- Keeps process gas off a ring heater while letting its radiation through to a turning wafer table above.
- Datum: the table's axis, and the resting plane z = 0.
- Rests on a quartz wall (radius 500 to 506 mm) and a metal boss (radius 78 to 110 mm). The boss has two studs, 10 mm wide and 4 mm high, at 98 mm radius and ±90°.
- A drive core 148 mm across turns in the middle.
- Three 5 mm lift pins pass through, on a 40 mm radius about a point 330 mm out, one pointing outward. That point lies at +45° in one reactor of each tool and at -45° in the other.
- Heater: sensors reach to 1 mm below z = 0; sheaths at 750 °C.
- Room: the table's underside at z = 12 mm; fixed skirts at 508 mm radius.
- Aminosilane, ozone, oxygen plasma. Lifts out for cleaning.
- 50 a year.

Clear quartz glass passes the heater's radiation and stands 750 °C and the gases. The cover is a flat ring cut from 6 mm sheet, which leaves another 6 mm to the table.

It spans 390 mm between boss and wall. Taken as a strip, its own weight of 130 Pa gives 130 × 0.39² / 8 = 2.5 N m per metre of width, or 0.4 MPa, and a sag of about 0.03 mm. The sensors 1 mm below stay clear.

The outside, 1012 mm, ends flush with the wall and 2 mm short of the skirts. The 156 mm opening leaves 4 mm round the core. Two 11 mm holes over the studs leave the cover 0.5 mm of play there and less than 2 mm at the lift pins, so it can't slide against skirts, core or lift pins. No screw clamps the glass, and it lifts straight out.

The lift pins have 11 mm holes, 3 mm clear all round. I cut both sets, at +45° and -45°, so one cover fits either reactor. Three holes stay unused in each.

CAD program (FreeCAD, mm):

```python
"""Heater cover. Heights count from the floor on which the tool stands: the resting plane, z = 0 in the brief, is at HEATER_COVER_Z."""

import math
import FreeCAD as App
import Part
from FreeCAD import Vector

SIDES = (-1, 1)
PIN_R = 40
SLIT_ANGLES = {"left": (45, -45), "right": (-45,)}
POCKET_R = 330
CORE_D = 148
HEATER_COVER_Z = 1084
HEATER_WALL_R = 506
HEATER_COVER_T = 6
COVER_STUDS = [Vector(0, s * 98, 0) for s in SIDES]
COVER_HOLE_D = 11


def radial(r, angle, z=0):
    return Vector(r * math.cos(math.radians(angle)), r * math.sin(math.radians(angle)), z)


def circle_of(r, count, z=0, start=0):
    return [radial(r, start + 360 * k / count, z) for k in range(count)]


def disc(d, z0, z1, at=Vector(0, 0, 0)):
    return Part.makeCylinder(d / 2, z1 - z0, at + Vector(0, 0, z0))


# Two studs on the reactor's boss keep it centred, with its holes over the lift pins
cover_top = HEATER_COVER_Z + HEATER_COVER_T
piece = disc(2 * HEATER_WALL_R, HEATER_COVER_Z, cover_top)

holes = [disc(CORE_D + 2 * 4, HEATER_COVER_Z - 1, cover_top + 1)]
for angle in SLIT_ANGLES["left"]:
    for pin in circle_of(PIN_R, 3, start=angle):
        holes.append(disc(COVER_HOLE_D, HEATER_COVER_Z - 1, cover_top + 1, radial(POCKET_R, angle) + pin))
for stud in COVER_STUDS:
    holes.append(disc(COVER_HOLE_D, HEATER_COVER_Z - 1, cover_top + 1, stud))

result = piece.cut(holes)
Part.show(result)
```
